Design a two-bladed propeller, 13 inches (330 mm) across, for a drone's motor that turns clockwise seen from above.

- It gives 50 N of lift at 10,000 rpm in bursts, for at most 1.05 N m.
- It sits on a flat aluminium seat, 20 across, with radial grooves from radius 6.5 outward. The drive goes through them. Around the seat the motor's top lies 1 lower out to radius 14, then falls to 5 lower at its rim, radius 23.5.
- A 6 mm threaded shaft stands 21 above the seat. A flanged M6 nut, 9.1 high, clamps the hub with 3.3 kN and should show about two threads.
- It flies at -10 to 40 °C, among dust and the odd blade of grass.
- 4,000 a year, sold as a spare too, so it must be cheap.

A cheap spare in these numbers is moulded in one piece, in glass-filled nylon for stiffness. At 50 N the disc draws air through at about 16 m/s. A pitch of 8 inches, 203 mm x 167 turns a second = 34 m/s, keeps the blades well ahead of that.

The chord is widest, 35, at radius 57 and falls to 8 at the tip. Thickness, square to the blade, goes from 3.7 at radius 15 to 1.1 at the tip. Each blade lifts 25 N at about radius 115, so it bends its root at radius 15 with 2.5 N m. That and the spin load need a fatigue test. Edges keep a land 0.8 high for the mould, which is 0.66 to 0.78 square to the blade.

The hub is 20.5 across and 9.5 high, which leaves 2.4 of shaft above the nut. Eight pockets from below core it to walls of 1.7 to 1.9, so it doesn't sink or warp. The bore is 6.1.

The part in CadQuery (millimetres):

```python
"""Propeller CW."""

import math
import cadquery as cq

DRAFT = 1
PROP_HUB_D, PROP_HUB_HIGH, PROP_HUB_ROUND, PROP_BORE, PROP_PARTING, PROP_EDGE = 20.5, 9.5, 2, 6.1, 5, 0.8
PROP_POCKETS, PROP_POCKET_D, PROP_POCKET_AT, PROP_POCKET_DEEP = 8, 3.4, 6.6, 7
BLADE = [(4, 8.6, 6, -9, 2.5, 4.4), (9, 7.8, 7.2, -7.7, 1.9, 4.3), (15, 8.3, 9.4, -7, 1, 4.2), (26, 11, 12.5, -8, -0.5, 4.2), (40, 13, 14, -12, -2.5, 4), (57, 14, 14, -17, -2.5, 3.7),
         (78, 14.5, 12.6, -16.8, -0.5, 3.2), (100, 14, 10.7, -15, 1.3, 2.8), (125, 11.6, 8.2, -12.2, 2, 2.2), (145, 8.8, 6.2, -9, 2.2, 1.7),
         (158, 6.2, 5, -6.8, 2.3, 1.4), (165, 2.5, 4, -5.5, 2.4, 1.1)]
AEROFOIL = [(0.04, 0.5), (0.14, 0.86), (0.32, 1), (0.56, 0.83), (0.8, 0.44)]  # share of the chord, share of the thickness
BELLY = 0.15


def revolved(profile):
    return cq.Workplane("XZ").polyline(profile).close().revolve(360, (0, 0), (0, 1))


def blade_section(row, hand):
    """The aerofoil at one radius; its edges keep a land for the mould"""
    r, lead_y, lead_z, trail_y, trail_z, thick = row
    spot = lambda share, lift: cq.Vector(r, hand * (lead_y + (trail_y - lead_y) * share), lead_z + (trail_z - lead_z) * share + lift)
    skins = [[spot(share, way * (PROP_EDGE / 2 + part * (thick - PROP_EDGE) * full)) for share, full in [(0, 0), *AEROFOIL, (1, 0)]] for way, part in ((1, 1 - BELLY), (-1, BELLY))]
    steps = [0, *(math.sqrt(share) for share, _ in AEROFOIL), 1]
    return cq.Wire.assembleEdges([
        cq.Edge.makeSpline(skins[0], parameters=steps),
        cq.Edge.makeLine(skins[0][-1], skins[1][-1]),
        cq.Edge.makeSpline(skins[1], parameters=steps),
        cq.Edge.makeLine(skins[1][0], skins[0][0]),
    ])


hand = -1
bored = True

lean, r = math.tan(math.radians(DRAFT)), PROP_HUB_D / 2
prop = revolved([(0, 0), (r - lean * PROP_PARTING, 0), (r, PROP_PARTING), (r - lean * (PROP_HUB_HIGH - PROP_PARTING), PROP_HUB_HIGH), (0, PROP_HUB_HIGH)])
prop = prop.faces(">Z").edges("%CIRCLE").fillet(PROP_HUB_ROUND)

blade = cq.Workplane(obj=cq.Solid.makeLoft([blade_section(row, hand) for row in BLADE]))
prop = prop.union(blade).union(blade.rotate((0, 0, 0), (0, 0, 1), 180))

if bored:
    prop = prop.cut(cq.Workplane("XY").circle(PROP_BORE / 2).extrude(PROP_HUB_HIGH))

pocket = cq.Solid.makeCone(PROP_POCKET_D / 2, PROP_POCKET_D / 2 - lean * PROP_POCKET_DEEP, PROP_POCKET_DEEP)
pockets = cq.Workplane("XY").polarArray(PROP_POCKET_AT, 0, 360, PROP_POCKETS).eachpoint(lambda loc: pocket.moved(loc))

result = prop.cut(pockets)
```
